The underwater motor housing of a pool robot is open at the bottom. Design what closes it. Heights count from the housing's rim, positions from its centre.

The rim is 236 by 78 mm outside with 9 mm corners. Its wall is 3 mm thick, and a flange level with it reaches 4 mm further out. A flat rubber gasket, 3 mm wide and 3 mm thick, lies under that wall. Screw points for 3.5 mm screws are at ±45.5 across with 0, ±46 and ±108 along, and at ±124.5 along with ±14 across. The robot's floor is 9 mm below the rim, and screw heads need 3 mm of that. Inside, 8 mm above the rim is free. A drying bag of 60 by 44 by 10 mm should stay put in the middle.

It must hold at 2.5 m depth and open for repair. Quantity: 20,000 a year.

What keeps this joint dry is even pressure on the gasket. The lid therefore has a groove 2.4 mm deep, which squeezes the 3 mm rubber by 20%. Beyond it the lid meets the rim, so the screws can't crush the gasket further.

It is moulded in glass-filled PP with a 2.6 mm plate. Water at 2.5 m presses on it with about 460 N, which closes the joint. Taken as a strip that rests freely on the rim, 80 mm across, the plate sees about 17 MPa, even without the four cross ribs. Glass-filled PP breaks at some 70 MPa.

An upright wall inside the groove rises 8 mm into the housing. It locates the lid and keeps it flat between the fourteen screws. A second frame grips the drying bag with 0.3 mm of squeeze a side. The underside is 5 mm below the rim, which leaves room for the heads. Everything opens one way, so the mould needs no slides.

CAD program (CadQuery, mm):

```python
"""Box lid. The housing's rim is at z = 36, and z points up into the housing."""

import cadquery as cq

WALL = 2.6  # covers
FRAME_WALL = 3  # the housing's wall
DRAFT = 1
ROOT_R = 1.2
SMALL_CLEAR = 3.9
BOX_X = 118
BOX_Y = 39
BOX_Z = 36
BOX_SIDE_SCREWS = [(x, y) for x in (-108, -46, 0, 46, 108) for y in (-45.5, 45.5)]
BOX_END_SCREWS = [(x, y) for x in (-124.5, 124.5) for y in (-14, 14)]
BOX_SCREWS = BOX_SIDE_SCREWS + BOX_END_SCREWS
BAG = (60, 44, 10)


def oblong(length, width, r, grow=0):
    """A rounded rectangle, with every side moved outward."""
    return cq.Sketch().rect(length + 2 * grow, width + 2 * grow).vertices().fillet(r + grow)


GROOVE_DEEP = 2.4
LID_Z = BOX_Z - GROOVE_DEEP - WALL


def box_plan(grow=0):
    return oblong(2 * BOX_X, 2 * BOX_Y, 9, grow)


def pocket(grow=0):
    return oblong(BAG[0], BAG[1], 3, grow)


def level(z):
    return cq.Workplane("XY", origin=(0, 0, z))


floor, middle = BOX_Z - GROOVE_DEEP, -FRAME_WALL / 2

lid = (
    level(LID_Z)
    .placeSketch(box_plan(4))
    .extrude(WALL)
    .union(level(LID_Z).pushPoints(BOX_SCREWS).circle(5).extrude(WALL))
)

rim = (
    level(floor)
    .placeSketch(box_plan(3))
    .extrude(GROOVE_DEEP)
    .cut(level(floor).placeSketch(box_plan(middle + 2.3)).extrude(GROOVE_DEEP))
)

# locates it, and keeps it flat on the gasket between the screws
lip_height = BOX_Z + 8 - floor
lip = (
    level(floor)
    .placeSketch(box_plan(middle - 2.2))
    .extrude(lip_height, taper=DRAFT)
    .cut(level(floor).placeSketch(box_plan(middle - 4.4)).extrude(lip_height, taper=-DRAFT))
)

# both roots of the lip
lid = (
    lid.union(rim)
    .union(lip)
    .edges(
        cq.selectors.BoxSelector(
            (-BOX_X + 2, -BOX_Y + 2, floor - 0.1),
            (BOX_X - 2, BOX_Y - 2, floor + 0.1),
            boundingbox=True,
        )
    )
    .fillet(ROOT_R)
)

bosses = level(floor).pushPoints(BOX_SCREWS).circle(8.4 / 2).extrude(GROOVE_DEEP)

ribs = (
    level(floor)
    .pushPoints([(x, 0) for x in (-80, -40, 40, 80)])
    .rect(1.8, 2 * (BOX_Y - 4.5))
    .extrude(BOX_Z + 2 - floor, taper=DRAFT)
)

# grips the desiccant
grip = (
    level(floor)
    .placeSketch(pocket(1.8))
    .extrude(8, taper=DRAFT)
    .cut(level(floor).placeSketch(pocket(-0.3)).extrude(8, taper=-DRAFT))
)

screw_holes = level(LID_Z).pushPoints(BOX_SCREWS).circle(SMALL_CLEAR / 2).extrude(BOX_Z - LID_Z)

result = lid.union(bosses).union(ribs).union(grip).cut(screw_holes)
```
